- Fixed case of a small strain wave gear in a robot's wrist; two joints use it, 2,000 a year.
- Datum: the face by which it is bolted on; z toward the output, mm.
- Mounting: Ø52 bore, eight M3 threads on Ø59 from 22.5°. Room round it: Ø66.6 up to z 20, Ø54 beyond.
- Gear's fixed ring: Ø50, its face at z −3, six M3 on Ø44 from 0°.
- Gear's flexible cup: Ø35.4, turns inside the case, up to z 7.7.
- Output bearing: 25 × 41 × 8, from z 11.5. Its outer ring must have no end play; a nut M44 × 0.5, 2.5 thick, clamps it.
- Output shaft seal: 40 × 47 × 4. The output's face is at z 33 and must stand at least 5 proud.
- At zero, a 3 mm gauge pin finds the case at 180° on Ø59.
- Torque 23 N m peak, side load 60 N; warms by 30 K.

Bearing, nut and seal follow one another on one axis, so the case is turned, with these seats and the thread cut in one chucking. It is C45, blackened. Aluminium would grow 41 × 11e-6 × 30 = 0.014 mm more than the bearing, and lose most of its 0.02 mm press fit.

A Ø52 pilot centres the case in its mounting. Inside that, a 1.5 mm lip centres the gear's fixed ring. The flange is Ø66 and 15 mm thick. Its eight screws each carry 23 / (8 × 0.0295) = 97 N by friction.

The nose is Ø52, which leaves 2.5 mm of wall round the seal. It ends at z 26.5, so the output stands 6.5 proud. A groove at the bearing's end of the thread lets the nut reach the ring. The reamed 3 mm gauge hole lies midway between two screws.

The part in FreeCAD (millimetres):

```python
"""Gear housing."""

import math
import FreeCAD as App
import Part
from FreeCAD import Vector

LEAD_IN = 0.5
SLIP = 0.04
TIGHT = 0.02
PITCH = {3: 0.5, 4: 0.7, 5: 0.8, 6: 1, 8: 1.25, 10: 1.5}
CLEAR = {3: 3.4, 4: 4.5, 5: 5.5, 6: 6.6, 8: 9, 10: 11}
GEAR_D, GEAR_FLANGE, GEAR_NOSE, GEAR_PCD, GEAR_PILOT = 66, 15, 26.5, 59, 52
SPLINE_HIGH = -3
SPLINE_PCD = 44
SPLINE_D = 50
SPLINE_LIP = 1.5
GEAR_BEARING, GEAR_BEARING_LOW, GEAR_SEAL = (25, 41, 8), 11.5, (40, 47, 4)
RING_NUT = (37, 44, 2.5)


def polar(r, angle):
    return r * math.cos(math.radians(angle)), r * math.sin(math.radians(angle))


def circle_of(count, pcd, start=0):
    return [polar(pcd / 2, start + 360 * k / count) for k in range(count)]


def broken(section):
    """A turned section (r, z) with its chamfers drawn out; a third number is that corner's chamfer."""
    points = []
    for before, p, after in zip(section[-1:] + section, section, section[1:] + section[:1]):
        for q in (before, after) if len(p) > 2 else ():
            share = p[2] / math.dist(p[:2], q[:2])
            points.append((p[0] + (q[0] - p[0]) * share, p[1] + (q[1] - p[1]) * share))
        points += [p] if len(p) == 2 else []
    return points


def turned(section):
    points = [Vector(r, 0, z) for r, z in broken(section)]
    face = Part.Face(Part.makePolygon(points + points[:1]))
    solid = face.revolve(Vector(0, 0, 0), Vector(0, 0, 1), 360)
    if solid.Volume < 0:
        solid.reverse()
    return solid


def tube(bore, d, low, high):
    return [(bore / 2, low), (d / 2, low), (d / 2, high), (bore / 2, high)]


def through_hole(spot, d, low, high):
    return Part.makeCylinder(d / 2, high - low + 2, Vector(*spot, low - 1))


def tapped_hole(d, mouth, floor):
    """A threaded hole going up from its mouth, with the core drilled deeper to a point."""
    core = (d - PITCH[d]) / 2
    deep = floor + 1.6 * PITCH[d]
    point = core * math.tan(math.radians(20))
    return turned([(0, mouth - 1), (d / 2, mouth - 1), (d / 2, floor), (core, floor), (core, deep), (0, deep + point)])


C = LEAD_IN
GEAR_SEAT_R = (GEAR_BEARING[1] - TIGHT) / 2
GEAR_BEARING_TOP = GEAR_BEARING_LOW + GEAR_BEARING[2]
SEAL_LOW = GEAR_NOSE - GEAR_SEAL[2]
GEAR_HOUSING_SECTION = [(18.5, SPLINE_HIGH, C), (SPLINE_D / 2, SPLINE_HIGH), (SPLINE_D / 2, SPLINE_HIGH - SPLINE_LIP, 0.3), ((GEAR_PILOT - SLIP) / 2, SPLINE_HIGH - SPLINE_LIP, 0.3),
                        ((GEAR_PILOT - SLIP) / 2, 0), (GEAR_D / 2, 0, C), (GEAR_D / 2, GEAR_FLANGE, C), (GEAR_PILOT / 2, GEAR_FLANGE),
                        (GEAR_PILOT / 2, GEAR_NOSE, C), (GEAR_SEAL[1] / 2, GEAR_NOSE, C), (GEAR_SEAL[1] / 2, SEAL_LOW), (RING_NUT[1] / 2, SEAL_LOW), (RING_NUT[1] / 2, GEAR_BEARING_TOP),
                        (GEAR_SEAT_R, GEAR_BEARING_TOP), (GEAR_SEAT_R, GEAR_BEARING_LOW), (18.5, GEAR_BEARING_LOW)]
GEAR_HOUSING_GROOVE = (RING_NUT[1] + 0.3, GEAR_BEARING_TOP - 1.9, GEAR_BEARING_TOP + 0.4)  # the thread's relief

screws = [through_hole(spot, CLEAR[3], 0, GEAR_FLANGE) for spot in circle_of(8, GEAR_PCD, 22.5)]
spline_thread = tapped_hole(3, SPLINE_HIGH, SPLINE_HIGH + 8)
spline_threads = [spline_thread.translated(Vector(*spot, 0)) for spot in circle_of(6, SPLINE_PCD)]
mastering_hole = through_hole(polar(GEAR_PCD / 2, 180), 3, 0, GEAR_FLANGE)  # at zero, the 3 mm gauge pin drops into it

part = turned(GEAR_HOUSING_SECTION)
part = part.cut(screws + spline_threads + [mastering_hole])
part = part.cut(turned(tube(GEAR_BEARING[1] - 1, *GEAR_HOUSING_GROOVE)))

result = part
Part.show(result)
```
